A drone's battery case is a tube of aluminium, closed by a plastic base and lid. We want a seal for each end, 4,000 a year, to keep the pack at IP67 through daily washing.

Measure from the pack's upright centreline. The case's end face is 230 x 160 mm outside, with 6 mm corners. A groove 42 mm wide and 5 mm deep runs down the middle of each short side. Its walls are 3 to 4 mm thick, as the outside also has flutes up to 1 mm deep. Solid corners, 14 x 14 mm, hold M4 screws at x ±106, y ±71.

Round each screw the plastic part has a 6.5 mm collar that stops on the case, so the gap left for the seal is 1.6 mm at the screws. These go in from outside, with no seal under their heads. Base and lid are PC-ABS with 2.5 mm walls, flush with the case's outside; the base is 12 mm high. On one long side the lid's wall has a slot 52 mm wide, filled by an EPDM cable seal that stands on our seal. Rails run in the case's grooves with 0.3 mm of play a side. The same seal must fit top and bottom.

The gap is fixed at the screws, so a rubber gasket's thickness would set the squeeze there. A 2 mm sheet in 1.6 mm is pressed by 20%, enough to follow a sawn end face. But it pushes the thin plastic parts apart. The squeeze takes about 1 MPa, or 2 N per mm of a long side, and the screws stand 212 mm apart. Half the base has a second moment of about 1,000 mm⁴ and a modulus of 2,300 MPa. Even with its ends held stiffly, it would bow by 2 x 212⁴ / (384 x 2,300 x 1,000) = 4.6 mm, and 0.4 mm undoes the squeeze.

So the seal is a silicone sealant, which fills the 1.6 mm gap at both ends and bonds to aluminium and plastic without any squeeze. It's a neutral-cure alkoxy type, as oxime types can crack PC-ABS, and comes in two parts, so that it also cures deep in the 14 mm wide corners, where little damp air gets in. Silicone withstands water, weather and fertiliser, and needs neither mould nor die. Each end takes 5.1 ml, plus what is wiped off. The screws are tightened while it's wet, so that the collars come down on the case. To open a pack, the sealant has to be cut.

The outline follows the case's 42 mm grooves, but bridges the shallow flutes. In the grooves the sealant is wiped flush, or it would rub on the rails, which have only 0.3 mm of play. The window copies the inside of the case, so the seal covers the full width of the walls, down to 3 mm on the short sides. The plastic walls cover only 2.5 mm of that, and 1.5 mm at the deepest flutes.

The four holes are 6.5 mm, as the sealant lies against the collars all round. That leaves 1.75 mm of sealant between hole and window, and 5.75 mm on the outside. Water also comes in past the screws' heads, and there only the 1.75 mm holds it back. The shape is symmetrical both ways, so the sealant is laid along the same path at top and bottom.

We ask the cable seal's designer for silicone rubber too, as the sealant doesn't hold on EPDM. Wet sealant is also no firm seat against which the lid could squeeze the cable seal, so it should be 28 mm high, like its slot, instead of 28.8 mm. It's bonded into the slot, and the leads into it, with the same sealant. Sealing still has to be proved by immersion.

CAD program (CadQuery, mm):

```python
"""Pack gasket: silicone sealant, as it cures in the joint."""

import cadquery as cq

PACK_HALF_X = 115
PACK_HALF_Y = 80
PACK_WALL = 3
PACK_GROOVE = (42, 5)
FLUTE = 0.8
GASKET_T = 1.6  # fills the gap that the screws' collars leave
COLLAR_D = 6.5
PACK_PORTS = [(x, y) for x in (-106, 106) for y in (-71, 71)]

GASKET_HOLE = COLLAR_D  # the sealant lies against the collars

# The pack's plan, with a groove in each end
plan = (
    cq.Workplane("XY")
    .rect(2 * PACK_HALF_X, 2 * PACK_HALF_Y)
    .extrude(GASKET_T)
    .edges("|Z")
    .fillet(6)
    .rarray(2 * PACK_HALF_X, 1, 2, 1)
    .rect(2 * PACK_GROOVE[1], PACK_GROOVE[0])
    .cutBlind(GASKET_T)
    .edges("|Z")
    .filter(lambda e: abs(e.Center().y) < PACK_GROOVE[0] / 2 + 1)
    .fillet(1)
)

# The room for the cells, drawn in at the corner ports and behind the grooves
room = (
    cq.Workplane("XY")
    .rect(2 * (PACK_HALF_X - 14), 2 * (PACK_HALF_Y - PACK_WALL - 1))
    .extrude(GASKET_T)
    .union(
        cq.Workplane("XY")
        .rect(2 * (PACK_HALF_X - PACK_WALL), 2 * (PACK_HALF_Y - 14))
        .extrude(GASKET_T)
    )
    .cut(
        cq.Workplane("XY")
        .rarray(2 * PACK_HALF_X, 1, 2, 1)
        .rect(2 * (PACK_GROOVE[1] + PACK_WALL + FLUTE), PACK_GROOVE[0] + 2 * PACK_WALL)
        .extrude(GASKET_T)
    )
    .edges("|Z")
    .fillet(1)
)

ports = cq.Workplane("XY").pushPoints(PACK_PORTS).circle(GASKET_HOLE / 2).extrude(GASKET_T)

result = plan.cut(room).cut(ports)
```
